The spindle of a wafer spin coater turns at up to 6,000 rpm in two 6004 ball bearings. This part keeps their inner rings apart while a lock nut clamps rings and spacer against a shoulder on the shaft.

- Distance between the inner rings: 104 mm.
- Shaft: 20.01 mm in diameter for the first 4 mm next to each ring, 19.6 mm in between.
- Ring faces: flat from 21.2 to 27 mm in diameter. Only the inner rings may be touched.
- The housing round it stands still and has a 36 mm bore.
- It turns with the shaft and should add less than 1 N of unbalance at top speed.
- Room temperature, with some solvent vapour.
- 60 a year.

The clamping force has to pass from ring to ring without tilting either, so square ends matter most. I take a plain sleeve of 303 stainless steel, which turns well and needs no plating.

It is sawn from 28 mm bar, and once the bore is reamed, the outside is turned to 25 mm on a mandrel in it. That diameter keeps within the 27 mm ring face and clears the housing by 5.5 mm. After 0.3 mm chamfers, a band from 21.2 to 24.4 mm bears on each ring, about 115 mm².

The bore is reamed to 20.03 mm in one pass. It slides over the shaft's seats with 0.02 mm of play, so the sleeve can sit 0.01 mm off centre. At 0.146 kg that gives 0.146 × 0.00001 × 628² = 0.6 N. A bore out of true with the outside adds to that: with 0.408 kg for the sleeve without its bore, each 0.01 mm between the two axes gives 0.408 × 0.00001 × 628² = 1.6 N, and a drilled and reamed bore of this length can easily stray so far. That is why the outside is turned on a mandrel. It may run out by 0.005 mm at most to the bore, which puts the axes 0.0025 mm apart and adds 0.40 N to the 0.58 N, 0.98 N in all. That leaves little to spare, so the unbalance is to be tested. Between the seats the thinner shaft doesn't touch it.

Both ends are faced square in a collet, to a length of 104 mm.

The part in OpenSCAD (millimetres):

```openscad
// Bearing spacer.

$fn = 96;

sleeve_d = 25;  // spacer between the inner rings
sleeve_bore = 20.03;
bearing_w = 12;
lower_bearing_z = 96;
upper_bearing_z = 212;

sleeve_h = upper_bearing_z - lower_bearing_z - bearing_w;
edge_chamfer = 0.3;

module ring_profile(inner, outer, height, c) {
    polygon([
        [inner / 2 + c, 0],
        [outer / 2 - c, 0],
        [outer / 2, c],
        [outer / 2, height - c],
        [outer / 2 - c, height],
        [inner / 2 + c, height],
        [inner / 2, height - c],
        [inner / 2, c]
    ]);
}

rotate_extrude()
    ring_profile(sleeve_bore, sleeve_d, sleeve_h, edge_chamfer);
```
